- Link between a robot's shoulder and elbow, standing beside both.
- Datum: shoulder axis along y through the origin; elbow axis parallel to it at z = 243.
- Shoulder hub: 60 across, end face at y = -64, eight M4 threads on a 52 circle and two 4 mm dowels. A 41 mm spigot runs on to y = -76.
- Elbow housing: 102 across, face at y = -60, eight M4 threads on a 92 circle, two 3 mm dowels.
- Slip ring on the elbow axis: 54 across, three M3 on a 62 circle, with a 22 mm stub toward the housing.
- Three 8 mm cables run from elbow to shoulder, and one enters the housing at z = 208. A clamp at z = 124 holds them with two M3, 39 apart.
- A cover closes the side at y = -88, with screws from the edges.
- The column, 140 across about z, tops out at z = -63, with a 1 mm chamfer round its rim. The arm must clear it when leaning 113° either way.
- Torque: 157 N m peak. 30 a year.

Cables, slip ring and elbow screws all need reaching from one side, so I make an open channel and leave the closing to the cover. It is milled from 6061-T6 plate.

The body is 28 deep and 95 wide, with a 99 mm flange along its back. The channel is 80 wide and leaves a 5 mm floor, enough thread for the clamp's M3. Round the shoulder hub the metal stays full, so that the M4 screws clamp a 24 mm thick boss. A curved pocket from behind takes weight out of that end.

In bending, I = (13 × 99³ + 15 × 95³ − 23 × 80³) / 12 = 1.14 million mm⁴, and the stress is 157 000 × 49.5 / 1.14 million = 6.8 MPa, a little more where the back edges are bevelled. Strength is no issue. An open channel is soft in twist, though, so that should be measured.

Leaning past level, the back edges swing by the column's rim. Bevels of 6 mm between z = 30 and 65 give them room.

The model, in build123d:

```python
"""Upper arm."""

import math
from types import SimpleNamespace
from build123d import *

UPPER_ARM = 243  # J2 to J3
LEAD = 0.5  # lead-in chamfer
PITCH = {2: 0.4, 2.5: 0.45, 3: 0.5, 4: 0.7, 5: 0.8, 6: 1}
CLEAR = {2: 2.4, 2.5: 2.9, 3: 3.4, 4: 4.5, 5: 5.5, 6: 6.6}
CSINK = {3: 6.8, 4: 9}  # for ISO 10642
DOWEL = 3
DOWEL_L = 10
HUB_DOWEL = 4
PIN_FIT = 0.02  # a pin's hole is this much smaller where it is pressed in, and larger where it slides
DOWEL_SLIP = DOWEL + PIN_FIT
HUB_DOWEL_HOLE = HUB_DOWEL + 0.05
JOURNAL = 17
BALL_B = 5
SHAFT_SEAL = (JOURNAL, 23, 3)
ORING_ROOM = 0.8
DISC_T = 3
RING_PILOT = 1.3  # the hub's spigot and pins reach this far into the boss ring
END_PLATE_T = 5.5
REAR_BOSS_H = 3
BRAKE_L = 13
MAGNET_T = 5
MAGNET_SET = 3
SENSOR_H = 0.9
SENSOR_GAP = 0.4
BOARD_T = 1.6
SPACER_L = 7
LINK_BOLTS = 8
HALF_STEP = 180 / LINK_BOLTS


def drive_sizes(**given):
    """One size of drive. z = 0 is the output bearing's front face, and the motor lies below it."""
    s = SimpleNamespace(**given)
    s.overhang = (s.motor_l - s.stack) / 2
    s.boss_t = round(0.084 * s.teeth_d, 1)
    s.z_boss = -s.bearing_b - DISC_T
    s.z_pin = s.z_boss - s.boss_t - RING_PILOT
    s.z_seat = s.z_boss - s.cup_l
    s.relief = (s.z_seat + s.spline_screw - s.spline_w + 4 * PITCH[s.spline_m] + 2.5, -s.bearing_b - 3)  # undercut that lightens a housing
    s.z_case = s.z_seat - s.spline_w
    s.z_seal = s.z_case - ORING_ROOM
    s.z_ball = s.z_seal - SHAFT_SEAL[2]
    s.z_wall = s.z_ball - BALL_B
    s.z_stack = s.z_wall - 1 - s.overhang
    s.z_plate = s.z_stack - s.stack - s.overhang - 1
    s.z_rear = s.z_plate + REAR_BOSS_H
    s.z_brake = s.z_plate - END_PLATE_T
    s.z_hub = s.z_brake - LEAD
    s.z_back = s.z_brake - BRAKE_L
    s.z_board = s.z_back - SPACER_L
    s.z_end = s.z_board + SENSOR_H + SENSOR_GAP
    s.z_magnet = s.z_board - BOARD_T - SENSOR_H - SENSOR_GAP
    s.z_tube = s.z_magnet - MAGNET_T
    s.z_access = s.z_magnet - MAGNET_SET
    s.earth_r = s.case_pcd / 2 - 2
    return s


LARGE = drive_sizes(  # J1 and J2, strain wave size 25
    name="Large", bearing_d=50, bearing_od=80, bearing_b=13, rollers_d=64.3, roller=4.9, cup_room=67,
    spline_d=85, spline_w=10, spline_pcd=75, spline_m=4, spline_screw=16, teeth_d=63.5, cup_l=21.8,
    boss_d=40, boss_bore=20, boss_pcd=30, boss_m=4, boss_screw=50, ring_t=5, oring=64,
    motor_d=70, stack=18, motor_l=28, gap_d=51, rotor_bore=40, rim=2, case_d=96, case_pcd=90, case_screw=55, plug_r=41,
    hub_d=60, hub_h=12, hub_top=24, tube_top=0, seal_od=70, cap_d=106, cap_h=7, cap_pcd=98, cap_bolts=12, cap_m=4, cap_screw=12)
MEDIUM = drive_sizes(  # J3 to J5, strain wave size 20
    name="Medium", bearing_d=40, bearing_od=65, bearing_b=10, rollers_d=52, roller=3.8, cup_room=54,
    spline_d=70, spline_w=7.5, spline_pcd=62, spline_m=3, spline_screw=12, teeth_d=50.8, cup_l=21.3,
    boss_d=32, boss_bore=16, boss_pcd=24, boss_m=3, boss_screw=35, ring_t=1.5, oring=52,
    motor_d=60, stack=10, motor_l=19, gap_d=43, rotor_bore=33, rim=1.8, case_d=81, case_pcd=75, case_screw=45, plug_r=35,
    hub_d=48, hub_h=7.5, hub_top=7.5, tube_top=3.5, seal_od=56, cap_d=82, cap_h=5, cap_pcd=73, cap_bolts=8, cap_m=3, cap_screw=10)
LARGE_PILOT, LARGE_PCD = 42, 52  # hole round the hub's 41 mm spigot, and circle of the hub's screws
CABLE_WAY = 12
SHOULDER_FRONT = -52
ARM_BACK = -60
ARM_STEP = -73
ARM_FACE = -88
ARM_W, FLANGE_W = 95, 99
BACK_EDGE, BACK_EDGE_Z = 6, (30, 65)  # bevels that let J2 overrun its limits by 3 degrees
ARM_POCKET = (77, 10.5, 23)  # in the back of the shoulder end: circle, width, depth
CHANNEL_W, CHANNEL_FLOOR, CHANNEL_START, CHANNEL_BOSS = 80, -65, 22, 86
LUG_Z = (43, 211)
SIDE_SCREW_Y = -84
ELBOW_PCD = 92
NOTCH_W = 7.6
SLIP_PCD = 62
SLIP_STUB = 22
CLAMP_Z = 124
CLAMP_SCREWS = 39
BLEND = 4
DOWN = (Align.CENTER, Align.CENTER, Align.MAX)


def at_y(y):
    """A plane across Y, drawn as (x, z); it faces -y."""
    return Plane.XZ.offset(-y)


def facing_y(y):
    """A plane across Y that faces +y, drawn as (x, -z)."""
    return Plane((0, y, 0), x_dir=(1, 0, 0), z_dir=(0, 1, 0))


def under(z):
    return Plane((0, 0, z), x_dir=(1, 0, 0), z_dir=(0, 0, -1))


def circle_of(pcd, count, start=0):
    return [(pcd / 2 * math.cos(a), pcd / 2 * math.sin(a)) for a in (math.radians(start + 360 * k / count) for k in range(count))]


def bore(d, depth):
    """A hole into the face at the current locations."""
    Cylinder(d / 2, depth, align=DOWN, mode=Mode.SUBTRACT)


def countersunk(m, depth):
    bore(CLEAR[m], depth)
    Cone(CLEAR[m] / 2, CSINK[m] / 2, (CSINK[m] - CLEAR[m]) / 2, align=DOWN, mode=Mode.SUBTRACT)


def d_shape(plane, d, reach, turn=0):
    """Half round about the origin, and square at the end that lies reach away along +x before turning."""
    with BuildSketch(plane) as sketch:
        with Locations(Rot(0, 0, turn)):
            Circle(d / 2)
            Rectangle(reach, d, align=(Align.MIN, Align.CENTER))
    return sketch.sketch


def slot(plane, start, end, width):
    a, b = Vector(*start), Vector(*end)
    with BuildSketch(plane) as sketch:
        SlotCenterPoint((a + b) / 2, b, width)
    return sketch.sketch


J2_DRIVE = Pos(0, SHOULDER_FRONT, 0) * Rot(90, 0, 180)
NOTCH_ANGLES = (0, 45, 90, 135, 180)  # the elbow screws that show; three more lie in the channel
ARM_SEAT = SHOULDER_FRONT - LARGE.hub_h


def elbow_notches(y):
    with BuildSketch(at_y(y)) as sketch:
        for angle in NOTCH_ANGLES:
            with Locations(Pos(0, UPPER_ARM) * Rot(0, 0, angle) * Pos(ELBOW_PCD / 2 + 3, 0)):
                SlotCenterToCenter(6, NOTCH_W)
    return sketch.sketch


with BuildPart() as part:
    extrude(slot(at_y(ARM_BACK), (0, 0), (0, UPPER_ARM), FLANGE_W), ARM_BACK - ARM_STEP)
    with BuildSketch(Plane.XY.offset(BACK_EDGE_Z[0])):  # the back edges are bevelled where they swing past the column's rim
        for side in (-1, 1):
            with Locations((side * FLANGE_W / 2, ARM_BACK)):
                RegularPolygon(BACK_EDGE, 4)
    extrude(amount=BACK_EDGE_Z[1] - BACK_EDGE_Z[0], mode=Mode.SUBTRACT)
    with Locations(*[facing_y(ARM_BACK) * Pos(side * FLANGE_W / 2, -z) for side in (-1, 1) for z in BACK_EDGE_Z]):
        Cone(0, BACK_EDGE, BACK_EDGE, align=DOWN, mode=Mode.SUBTRACT)
    extrude(slot(at_y(ARM_STEP), (0, 0), (0, UPPER_ARM), ARM_W), ARM_STEP - ARM_FACE)
    with BuildSketch(at_y(CHANNEL_FLOOR)):  # the cable channel
        with Locations((0, UPPER_ARM)):
            add(d_shape(Plane.XY, CHANNEL_W, UPPER_ARM - CHANNEL_START, -90))
        Circle(CHANNEL_BOSS / 2, mode=Mode.SUBTRACT)
        offset(amount=-BLEND - LEAD, kind=Kind.INTERSECTION)
        offset(amount=BLEND + LEAD)
    extrude(amount=CHANNEL_FLOOR - ARM_FACE, mode=Mode.SUBTRACT)
    with BuildSketch(at_y(ARM_BACK)):
        SlotArc(Edge.make_circle(ARM_POCKET[0] / 2, start_angle=160, end_angle=380), ARM_POCKET[1])
    extrude(amount=ARM_POCKET[2], mode=Mode.SUBTRACT)
    extrude(elbow_notches(ARM_STEP), ARM_STEP - ARM_FACE, mode=Mode.SUBTRACT)
    with Locations(facing_y(ARM_BACK)):
        bore(LARGE.hub_d, ARM_BACK - ARM_SEAT)
        Cone(LARGE.hub_d / 2, LARGE.hub_d / 2 + LEAD, LEAD, align=DOWN, mode=Mode.SUBTRACT)
    with Locations(J2_DRIVE * under(LARGE.hub_h).location):
        with PolarLocations(LARGE_PCD / 2, 2, -HALF_STEP):
            bore(HUB_DOWEL_HOLE, DOWEL_L / 2 + 1)
    with Locations(at_y(ARM_FACE)):
        bore(LARGE_PILOT, ARM_BACK - ARM_FACE)
        with PolarLocations(LARGE_PCD / 2, LINK_BOLTS):
            bore(CLEAR[4], ARM_BACK - ARM_FACE)
    with Locations(at_y(ARM_STEP)):
        with Locations((0, UPPER_ARM)):
            bore(SLIP_STUB + 4, ARM_BACK - ARM_STEP)
            with PolarLocations(ELBOW_PCD / 2, LINK_BOLTS):
                bore(CLEAR[4], ARM_BACK - ARM_STEP)
            with PolarLocations(SLIP_PCD / 2, 3, 90):
                bore(3, ARM_BACK - ARM_STEP)
            with Locations((0, -MEDIUM.plug_r)):
                bore(CABLE_WAY, ARM_BACK - ARM_STEP)
    with Locations(at_y(CHANNEL_FLOOR)):
        with Locations((-CLAMP_SCREWS / 2, CLAMP_Z), (CLAMP_SCREWS / 2, CLAMP_Z)):
            bore(3, ARM_BACK - CHANNEL_FLOOR)
    with Locations(facing_y(ARM_BACK)):
        with Locations(*[(x, z - UPPER_ARM) for x, z in circle_of(ELBOW_PCD, 2, HALF_STEP)]):
            bore(DOWEL_SLIP, DOWEL_L / 2 + 1)
    for side in (-1, 1):
        with Locations(*[Pos(side * ARM_W / 2, SIDE_SCREW_Y, z) * Rot(0, side * 90, 0) for z in LUG_Z]):
            countersunk(3, (ARM_W - CHANNEL_W) / 2)

result = part.part
```
